Thin hollow cooling fins stand out from the sides of our outdoor transformer tank, and one knock can fold a fin over. I'd like their tips tied together, near the top and near the bottom of both long sides. That makes 4,800 pieces a year.

In plan, measured from the tank's middle, ten tips lie on a straight line 401 out, at 60 pitch. Beyond them the fins stand radially about two points on the long axis, 300 either side of the middle. The first, turned 7° from square, also reaches 401 from its point. The next, turned 22.5°, reaches only 350. Every fin is 9.4 thick. Tie in all fourteen.

One of the pieces also carries the holder of the rating plate. Nobody lifts by them.

One round bar, 8 mm thick, can reach all fourteen fins if its ends are bent to follow them. It runs straight over the ten tips in line. A 7° bend then lays it flat on the tip of the first radial fin.

The next fin is 51 shorter, so the bar must step inward to reach it. Bent by about 39° and back by 24°, it could lie on that tip too, but its cut end would then stand bare at the outside. Instead it turns in by about 50° and back by 34°, and butts squarely against that fin's flank. It meets the flank 14 behind the tip, which leaves 10 mm beside the bar for a fillet weld all round.

The finished rod is about 849 from end to end, and its ends lie 93 behind the straight run. All six bends have a radius of 14 to the bar's axis, so one former makes them.

S235 bar bends cold and welds to the thin fins. The rod is painted with the tank.

The model, in build123d:

```python
"""Fin rod. Origin on the bar's axis, in the middle of its straight run, 405.16 out from the tank's middle; +y points outward."""

from math import cos, radians, sin
from build123d import *

TANK_X, TANK_R = 300, 195  # half the tank's straight length; from its long axis to the inner face of the finned wall
WALL_T = 1.2
FIN_GAP = 7
FIN_DEPTH = 205
FIN_W = FIN_GAP + 2 * WALL_T
WALL_R = TANK_R + WALL_T
CORNER_FIN_ANGLE = 7
FLANK_FIN_ANGLE = 22.5
FLANK_FIN_DEPTH = 154
ROD_D = 8
ROD_BEND_R = 14
ROD_SEAT = 10
ROD_END_IN = 14  # behind the flank fin's rounded tip, with room for a fillet all round
ROD_OFF = ROD_D / 2 - 0.04  # the weld sinks it into the fin tips
ROD_Y = WALL_R + FIN_DEPTH + ROD_OFF


def rod_corners():
    """The fin rod runs over the side wall's tips, turns back on a short seat on the corner fin, and butts on the flank fin just behind its tip"""

    def at_fin(angle, reach, along):
        turn = radians(angle)
        return TANK_X + reach * sin(turn) + along * cos(turn), reach * cos(turn) - along * sin(turn) - ROD_Y

    corner, flank = (CORNER_FIN_ANGLE, ROD_Y), (FLANK_FIN_ANGLE, WALL_R + FLANK_FIN_DEPTH - ROD_END_IN)
    first_bend = at_fin(*corner, 0)[1] / sin(radians(CORNER_FIN_ANGLE))
    half = [at_fin(*corner, first_bend), at_fin(*corner, ROD_SEAT), at_fin(*flank, -FIN_W / 2 - ROD_SEAT), at_fin(*flank, -FIN_W / 2)]
    return [(-x, y) for x, y in reversed(half)] + half


with BuildPart() as part:
    with BuildLine() as path:
        FilletPolyline(rod_corners(), radius=ROD_BEND_R)
    with BuildSketch(Plane(path.wire() @ 0, z_dir=path.wire() % 0)):
        Circle(ROD_D / 2)
    sweep(path=path.wire())

result = part.part
```
